This housing encloses the encoder at the rear of a 60 mm square servo motor, sealed to IP67 at up to about 100 °C, and must open at the rear so that a harness can be plugged in; 40,000 are needed a year. From the seating plane z = 0 on the motor's axis, it fits a 48 mm spigot 2 mm high with an O-ring of 1.5 mm cord, uses four M3 threads at 58° and every 90° on a 62 mm circle, clears screw heads 5.5 mm wide and 3 mm high at 32° and every 90° on that circle, and holds a 46 mm encoder that reaches z = 16.2. A receptacle with a keyed foot of 8.5 × 6.1 mm sits 42.5 mm above the axis, 10.3 mm to one side, at z = 8.8; its plug has M2 screws on a 16.4 × 8 mm grid, and drivers must still pass the corners to mounting screws on a 70 mm circle.

The screws, the seal and the side-facing receptacle need a shape with many features, so it is moulded in glass-filled PBT. A ledge at z = 4.7 carries the four M3 heads in open reliefs 6.6 mm wide, outside the sealed room. In front of the ledge, matching reliefs clear the neighbour's screw heads. The mould parts at this ledge.

The room is 49.2 mm across at the rear and narrows by 0.6° a side. A recess 1.15 mm deep squeezes the 1.5 mm O-ring by 23%. At the open end, a groove 1.25 × 1.15 mm takes a lid gasket, with five tapered pilot holes for the lid's screws outside it.

A block rises to the receptacle's height. One slide forms its keyed well and the four holes for M2 inserts. Deeper pins core the block out under the inserts, to avoid thick plastic. The block's top measures 21.9 × 13.5 mm, which leaves 1.3 mm of plastic outside the insert holes, about what an M2 insert needs. A top of 20.4 × 12.2 mm would leave only 0.55 mm at the ends and 0.65 mm along the sides. The block's outer end overhangs the step below it by about 0.5 mm, and stays 5.6 mm from the axis of the nearest mounting screw. Fluted corners let the drivers pass.

The model, in CadQuery:

```python
"""Encoder housing."""

import math
import cadquery as cq

FRAME = 60
REAR_AT = 93
LID_AT = 112.6
FLUTE, FLUTE_R = 19.25, 5.5  # corner flutes, which let a key reach the mounting screws
TIE_CIRCLE, TIE_ANGLE = 62, 32  # the neighbour's screw heads, and the lid's screws
COVER_ANGLE = 90 - TIE_ANGLE  # screws of the encoder housing
CLEAR = {2: 2.4, 2.5: 2.9, 3: 3.4}
NOTCH_W = 6.6
END_SPIGOT_D = 48
COVER_W = 59
COVER_L = LID_AT - REAR_AT
LEDGE = 4.7
COVER_DRAFT = 0.6
STEP_X, STEP_TOP, FIFTH_SCREW = (-21, 6), 33, (0, 30)
ROOM_D, ROOM_ARM, ROOM_FLOOR, WIRE_ROOM = 49.2, (51.6, 20.4), 3, (-12.3, -4.3, 29.8, 6.5)
END_REBATE = (52, 1.15)
REBATE_W = 1.25
REBATE_DEPTH = 1.15
GASKET_LAND = 0.8
LID_PILOT_D = 2.35
LID_PILOT_DEPTH = 12
STEP_CORE = (-17.6, 30.2)  # one more pin cores the step out under the block
PLASTIC_DRAFT = 1
BLOCK_X, BLOCK_AT, BLOCK = -10.3, 101.8, (21.9, 13.5, 9.5)  # the top leaves 1.3 outside the insert holes
BLOCK_BULGE = 0.55  # the foot ends 1.3 behind the seating plane
BLOCK_KNEE = 5
BLOCK_FOOT = 3.7
INSERT_GRID = (16.4, 8)
BLOCK_WELL = (8.6, 6.2, 13.6)
INSERT_CORE = (2.4, 10)


def polar(radius, angle):
    return radius * math.cos(math.radians(angle)), radius * math.sin(math.radians(angle))


def circle_of(diameter, count, angle=0):
    return [polar(diameter / 2, angle + 360 * k / count) for k in range(count)]


def slope(length, angle):
    return length * math.tan(math.radians(angle))


TIE_HOLES = circle_of(TIE_CIRCLE, 4, TIE_ANGLE)
COVER_HOLES = circle_of(TIE_CIRCLE, 4, COVER_ANGLE)
LID_HOLES = [*TIE_HOLES, FIFTH_SCREW]
INSERTS = [(sx * INSERT_GRID[0] / 2, sy * INSERT_GRID[1] / 2) for sx in (-1, 1) for sy in (-1, 1)]


def top_plane(x, height, z):
    """The seat of a receptacle on a housing."""
    return cq.Plane(origin=(x, height, z), xDir=(1, 0, 0), normal=(0, 1, 0))


def sharp(outline):
    """The vertices at which an outline has a corner."""
    found = []
    ends = [(edge.positionAt(end), edge.tangentAt(end)) for edge in outline.Edges() for end in (0, 1)]
    for vertex in outline.Vertices():
        ways = [way for point, way in ends if (point - vertex.Center()).Length < 1e-5]
        if len(ways) == 2 and abs(ways[0].dot(ways[1])) < 0.999:
            found.append(vertex)
    return found


def top_outline(plate):
    return plate.faces(">Z").wires().val()


def prism(outline, z, length, taper=0):
    """An outline drawn at z = 0, extruded from the given height."""
    wire = outline.moved(cq.Location((0, 0, z)))
    return cq.Workplane("XY", origin=(0, 0, z)).add(wire).toPending().extrude(length, taper=taper)


def core_pins(plane, points, diameter, height):
    """Round pins that narrow from the plane to their height, up or down."""
    pin = cq.Solid.makeCone(
        diameter / 2,
        diameter / 2 - slope(abs(height), COVER_DRAFT),
        abs(height),
        cq.Vector(0, 0, 0),
        cq.Vector(0, 0, math.copysign(1, height)),
    )
    return cq.Workplane(plane).pushPoints(points).eachpoint(lambda loc: pin.moved(loc), useLocalCoordinates=True)


def fluted(width, relief):
    """The body's outline; relief: the angle of four screws whose heads are let into it."""
    x, y = polar(TIE_CIRCLE / 2, relief)
    plate = cq.Workplane("XY").rect(width, width).extrude(-1)
    for left, low, radius in (
        (FLUTE, FLUTE, FLUTE_R),
        (x - NOTCH_W / 2, y - NOTCH_W / 2, NOTCH_W / 2),
    ):
        cutter = cq.Workplane("XY").box(20, 20, 4).edges("|Z").fillet(radius).translate((left + 10, low + 10, 0))
        for k in range(4):
            plate = plate.cut(cutter.rotate((0, 0, 0), (0, 0, 1), 90 * k))
    outline = top_outline(plate)
    return outline.fillet2D(1, sharp(outline))


def cover_outline():
    """Behind the ledge: reliefs for the four fixing screws, and the step that carries the receptacle."""
    step = (
        cq.Workplane("XY")
        .polyline([(1 - FLUTE, 23), (STEP_X[1], 23), (STEP_X[1], STEP_TOP + 0.3), (STEP_X[0], STEP_TOP + 0.3), (STEP_X[0], 27)])
        .close()
        .extrude(-1)
    )
    outline = top_outline(prism(fluted(COVER_W, COVER_ANGLE), 0, -1).union(step))
    outline = outline.fillet2D(1.5, [v for v in sharp(outline) if v.Center().y > STEP_TOP])
    return outline.fillet2D(0.6, sharp(outline))


def cover_room(grow=0):
    """The encoder's room at the lid, with the way for the harness."""
    plate = (
        cq.Workplane("XY")
        .circle(ROOM_D / 2)
        .extrude(-1)
        .union(cq.Workplane("XY").rect(*ROOM_ARM).extrude(-1))
        .union(cq.Workplane("XY").rect(ROOM_ARM[1], ROOM_ARM[0]).extrude(-1))
        .union(
            cq.Workplane("XY", origin=(WIRE_ROOM[0], 0, 0))
            .rect(WIRE_ROOM[1] - WIRE_ROOM[0], WIRE_ROOM[2], centered=False)
            .extrude(-1)
        )
    )
    room = top_outline(plate)
    room = room.fillet2D(1.5, sharp(room))
    return room.offset2D(grow)[0] if grow else room


BLOCK_SEAT = top_plane(BLOCK_X, STEP_TOP, BLOCK_AT - REAR_AT)
BLOCK_TOP = top_plane(BLOCK_X, STEP_TOP + BLOCK[2], BLOCK_AT - REAR_AT)


def cover_core():
    """The room with its draft; the harness's way ends behind the ledge."""
    below_harness = (
        cq.Workplane("XY")
        .box(FRAME, 10, WIRE_ROOM[3], centered=(True, False, False))
        .translate((0, ROOM_D / 2, 0))
    )
    return prism(cover_room(), COVER_L, ROOM_FLOOR - COVER_L, COVER_DRAFT).cut(below_harness)


def keyed_well():
    """The encoder receptacle's seat, down from the block's top; one filled corner keys it."""
    x, y = BLOCK_WELL[0] / 2, BLOCK_WELL[1] / 2
    return (
        cq.Workplane(BLOCK_TOP)
        .polyline([(-x, -y), (x, -y), (x, y), (1 - x, y), (-x, y - 1)])
        .close()
        .extrude(-BLOCK_WELL[2], taper=PLASTIC_DRAFT)
    )


def receptacle_block():
    """It rises from the step and reaches forward onto the ledge."""
    length, width, height = BLOCK
    sections = [
        cq.Sketch()
        .rect(length + grow, width + bulge + grow)
        .vertices()
        .fillet(1.6)
        .reset()
        .moved(cq.Location((0, bulge / 2, z)))
        for z, bulge, grow in ((-BLOCK_FOOT, BLOCK_BULGE, 0.4), (BLOCK_KNEE, BLOCK_BULGE, 0.15), (height, 0, 0))
    ]
    return cq.Workplane(BLOCK_SEAT).placeSketch(*sections).loft(ruled=True)


housing = prism(fluted(COVER_W, TIE_ANGLE), LEDGE, -LEDGE, COVER_DRAFT)
housing = housing.union(prism(cover_outline(), LEDGE, COVER_L - LEDGE, COVER_DRAFT))
housing = housing.cut(
    cq.Workplane("XY").box(FRAME, 10, FRAME, centered=(True, False, True)).translate((0, STEP_TOP, 0))
)
housing = housing.union(receptacle_block()).cut(cover_core())

# Groove for the lid's gasket
groove = prism(cover_room(GASKET_LAND + REBATE_W), COVER_L, -REBATE_DEPTH).cut(
    prism(cover_room(GASKET_LAND), COVER_L, -REBATE_DEPTH)
)
housing = housing.cut(groove)

# Seat for the neighbour's spigot and its O-ring
housing = housing.cut(cq.Workplane("XY").circle(END_REBATE[0] / 2).extrude(END_REBATE[1]))
housing = housing.cut(cq.Workplane("XY").circle(END_SPIGOT_D / 2 + 0.1).extrude(ROOM_FLOOR))

housing = housing.cut(core_pins(cq.Plane.XY(), COVER_HOLES, CLEAR[3] + 0.1, LEDGE))
housing = housing.cut(
    core_pins(cq.Plane.XY(origin=(0, 0, COVER_L)), [*LID_HOLES, STEP_CORE], LID_PILOT_D + 0.1, -LID_PILOT_DEPTH)
)

housing = housing.cut(keyed_well())
housing = housing.cut(cq.Workplane(BLOCK_TOP).pushPoints(INSERTS).circle(2.9 / 2).extrude(-3))
housing = housing.cut(core_pins(BLOCK_TOP, INSERTS, INSERT_CORE[0], -INSERT_CORE[1]))  # cores the block out under each insert

result = housing
```
